We need the pinion that drives a servo's output wheel, the hardest-worked teeth in the train. It carries 0.34 N m at stall, on a fixed, hardened pin of 2 mm.

Heights start at its lower end, which rests on another gear. The output wheel has 33 teeth, module 0.5, 20°, profile shift -0.4, lies from 0.1 to 3.1 mm and stands 11 mm away. A driving wheel of 42CrMo4 at 45 HRC, bored 4.0 mm, sits on the same axis from 3.5 to 5.5 mm and has to turn with the pinion. A bush face limits everything at 5.7 mm. The pinion must run freely once the wheel is on. Our shop can't grind a bore under 3 mm; its reamer here cuts 2.03 mm. We make 30,000 servos a year, with one in each.

Eleven teeth at module 0.5 suit the 33 opposite, at 11 mm. The tooth force is 0.34 / 0.00275 = 124 N on a 3 mm wide mesh, so the flanks must be hard: 16MnCr5, turned, hobbed and case-hardened to 58 HRC over a tough core.

Above the 3.5 mm of teeth stands a knurled seat, 4.08 mm over its crests. It is harder than the wheel and bites into the 4.0 mm bore. The tooth roots, at 4.65 mm, leave a shoulder for the wheel to stop against.

Pressing the wheel on closes the bore by an estimated 0.02 mm, which would take most of the play of a 2.03 mm bore, and it can't be ground afterwards. So it is 2.1 mm under the seat and for 0.3 mm beyond. The pinion runs on the remaining 3.2 mm, reamed to 2.03 mm before hardening. A plug gauge has to find bores that the quench has drawn.

The part in FreeCAD (millimetres):

```python
"""Pinion 3."""

import math
import FreeCAD as App
import Part
from FreeCAD import Vector

MESH_1, MESH_2, MESH_3, MESH_4 = (0.3, 11, 49), (0.3, 12, 48), (0.4, 10, 35), (0.5, 11, 33)
SHIFT, TOPPING = 0.4, 0.15  # in modules: profile shift, plus on the pinions and minus on the wheels; the pinions' tips are cut back to a broad land
PRESSURE_ANGLE = 20
ROOT_FILLET = 0.35  # in modules; it clears the corners of the mating tips
THINNING = {MESH_1: 0.03, MESH_2: 0.03, MESH_3: 0.022, MESH_4: 0.023}  # off each tooth; the last two meshes set the output's backlash, and have no more than runs free on moulded centres
GEAR_BORE_D = 2.03
SEAT_BORE_3 = 2.1
SEAT_BORE_RUN_ON = 0.3
KNURL_GRIP = 0.08
SMALL_CHAMFER = 0.1
PINION_3_FACE = 3.5
PINION_3_SEAT = 2.1
WHEEL_3_BORE = 4


def tip_d(module, teeth, shift, thin):
    return module * (teeth + 2 + 2 * shift - 2 * TOPPING * (shift > 0))


def pinion_of(mesh):
    return mesh[0], mesh[1], SHIFT, THINNING[mesh]


def toothed(module, teeth, shift, thin):
    """Involute outline, with a tooth on +x."""
    alpha, pitch_r = math.radians(PRESSURE_ANGLE), module * teeth / 2
    base_r, root_r = pitch_r * math.cos(alpha), pitch_r - module * (1.25 - shift)
    tip_r, corner = tip_d(module, teeth, shift, thin) / 2, ROOT_FILLET * module
    round_r = root_r + corner
    foot_r = max(base_r, round_r)
    thick = module * (math.pi / 2 + 2 * shift * math.tan(alpha)) - thin

    def half(r):
        a = math.acos(min(base_r / r, 1))
        return thick / (2 * pitch_r) + math.tan(alpha) - alpha - math.tan(a) + a

    def at(r, angle):
        return Vector(r * math.cos(angle), r * math.sin(angle), 0)

    edges, step, flank = [], 2 * math.pi / teeth, (foot_r, (foot_r + tip_r) / 2, tip_r)
    root = [(round_r - corner * math.sin(t), half(foot_r) + corner * (1 - math.cos(t)) / round_r) for t in (0, math.pi / 4, math.pi / 2)]
    floor = root[-1][1]
    for k in range(teeth):
        a = k * step
        for side in (-1, 1):
            edges.append(Part.Arc(*[at(r, a + side * half(r)) for r in flank]).toShape())
            edges.append(Part.Arc(*[at(r, a + side * angle) for r, angle in root]).toShape())
            if foot_r > round_r:
                edges.append(Part.LineSegment(at(round_r, a + side * half(foot_r)), at(foot_r, a + side * half(foot_r))).toShape())
        edges.append(Part.Arc(*[at(tip_r, a + side * half(tip_r)) for side in (-1, 0, 1)]).toShape())
        edges.append(Part.Arc(*[at(root_r, a + angle) for angle in (floor, step / 2, step - floor)]).toShape())
    return Part.Face(Part.Wire(Part.sortEdges(edges)[0]))


mesh = MESH_4
face = PINION_3_FACE
seat_d = WHEEL_3_BORE
seat_l = PINION_3_SEAT
seat_bore = SEAT_BORE_3

seat = Part.makeCylinder((seat_d + KNURL_GRIP) / 2, seat_l, Vector(0, 0, face))
seat = seat.makeChamfer(SMALL_CHAMFER, [e for e in seat.Edges if e.BoundBox.ZMin > face + seat_l / 2])

pinion = toothed(*pinion_of(mesh)).extrude(Vector(0, 0, face))
pinion = pinion.fuse(seat).removeSplitter()
pinion = pinion.cut(Part.makeCylinder(GEAR_BORE_D / 2, face + seat_l))
pinion = pinion.cut(Part.makeCylinder(seat_bore / 2, seat_l + SEAT_BORE_RUN_ON, Vector(0, 0, face - SEAT_BORE_RUN_ON)))

result = pinion
Part.show(result)
```
